Each live pole of a plug-in tap-off box needs a path from the trunking's tab to a swinging isolator blade. Two identical parts, back to back, form it. It carries 63 A and may have no joint that needs retightening.

- Datum: pole centre on the trunking's face, z outward.
- Tab: 12 × 2 mm, gripped at z −15.
- Blade prong: 10 × 2 mm, tip at z 70 when shut, gripped at z 75. It swings in its own plane.
- Springs: one at each end presses each part with 30 N at a 2 mm gap, 35 N less per mm that the part moves inward. Greased friction is 0.2.
- Housing: a groove, 20.6 × 3 mm at its mouth and 20.3 × 2.7 at its foot, holds the pair between z 18 and 37 against 12 N at either end.
- Room: 15 mm along the trunking and 11 across elsewhere, narrowing to 8.1 across at both ends; z −27 to 84.
- Ambient up to 40 °C.
- Quantity: 160,000 a year.

One strip runs from tab to blade, so the path has no bolted joint. It is stamped and bent in a progressive die, and the two halves are welded back to back.

- **Section:** 12 × 1.2 mm. The pair carries 63 / 28.8 = 2.2 A/mm².
- **Ends:** each leaf stands off from its partner, comes in to a crest 23 mm from the root, and flares by 22°. The crests leave 2 mm for tab or blade, and the flare guides it in. The hollow behind the crest seats the spring.
- **Material:** the springs supply the force, so the leaf can be a copper alloy chosen for conduction. It must still be strong. In an empty fork the spring bends each leaf in by about 0.34 mm with 18 N, and 18 × 23 / 2.88 = 144 MPa would leave soft copper bent. CuCr1Zr springs back.
- **Ears:** 20 mm wide from z 18 to 37. They fill the housing's groove and take the drag, 2 × 30 × 0.2 = 12 N.
- **Surface:** 5 µm of silver keeps the contact resistance low.

The part in build123d (millimetres):

```python
"""Supply link. Two are welded back to back and give a jaw and a fork in one.
Drawn lying flat: Y is the brief's z, outward from the trunking's face, X is the leaf's width from the pole's centre, and Z = 0 is the plane where the two leaves meet.
The crests get a film of PFPE contact grease at assembly."""

from math import cos, radians, sin, tan
from build123d import *

BACK = 12
WALL = 3
FLOOR = BACK + WALL
DECK = FLOOR + 3
BLADE_T = 2
LEAF_T, LEAF_W, LEAF_R, REACH, FLANK, FLARE, FLARE_ANGLE = 1.2, 12, 2, 23, 4, 4.5, 22
JAW_ROOT, FORK_ROOT, EAR, EAR_TOP = 8, 52, 10, 37
ADD = Mode.ADD


def level(x, y, z0, z1):
    return Plane((x, y, z0), (1, 0, 0), (0, 0, z1 - z0))


def pad(x0, x1, y0, y1, z0, z1, draft=0.0, r=0.0, mode=ADD):
    """A rectangle at z0, drawn to z1 and narrowing by its draft."""
    with BuildSketch(level((x0 + x1) / 2, (y0 + y1) / 2, z0, z1)) as plan:
        RectangleRounded(abs(x1 - x0), abs(y1 - y0), r) if r else Rectangle(abs(x1 - x0), abs(y1 - y0))
    return extrude(plan.sketch, abs(z1 - z0), taper=draft, mode=mode)


def strip(plane, path, t, r, width):
    """Sheet t thick, bent along its middle line with inside radius r."""
    with BuildSketch(plane) as section:
        with BuildLine():
            FilletPolyline(*path, radius=r + t / 2)
        trace(line_width=t)
    return extrude(section.sketch, width, dir=plane.z_dir)


def lyre(root, way):
    """A leaf's middle line from its root: it stands off, comes in to a crest that bears on the blade, and flares."""
    a = radians(FLARE_ANGLE)
    crest = (BLADE_T + LEAF_T) / 2 - (LEAF_R + LEAF_T / 2) * (1 / cos(a) - 1)
    steps = [(0, LEAF_T / 2), (REACH - FLANK, crest + FLANK * tan(a)), (REACH, crest), (REACH + FLARE * cos(a), crest + FLARE * sin(a))]
    return [(root + way * along, off) for along, off in steps]


SUPPLY_PATH = lyre(JAW_ROOT, -1)[::-1] + lyre(FORK_ROOT, 1)
path = SUPPLY_PATH

with BuildPart() as leaf:
    strip(Plane.YZ.offset(-LEAF_W / 2), path, LEAF_T, LEAF_R, LEAF_W)
    pad(-EAR, EAR, DECK, EAR_TOP, 0, LEAF_T)

result = leaf.part
```
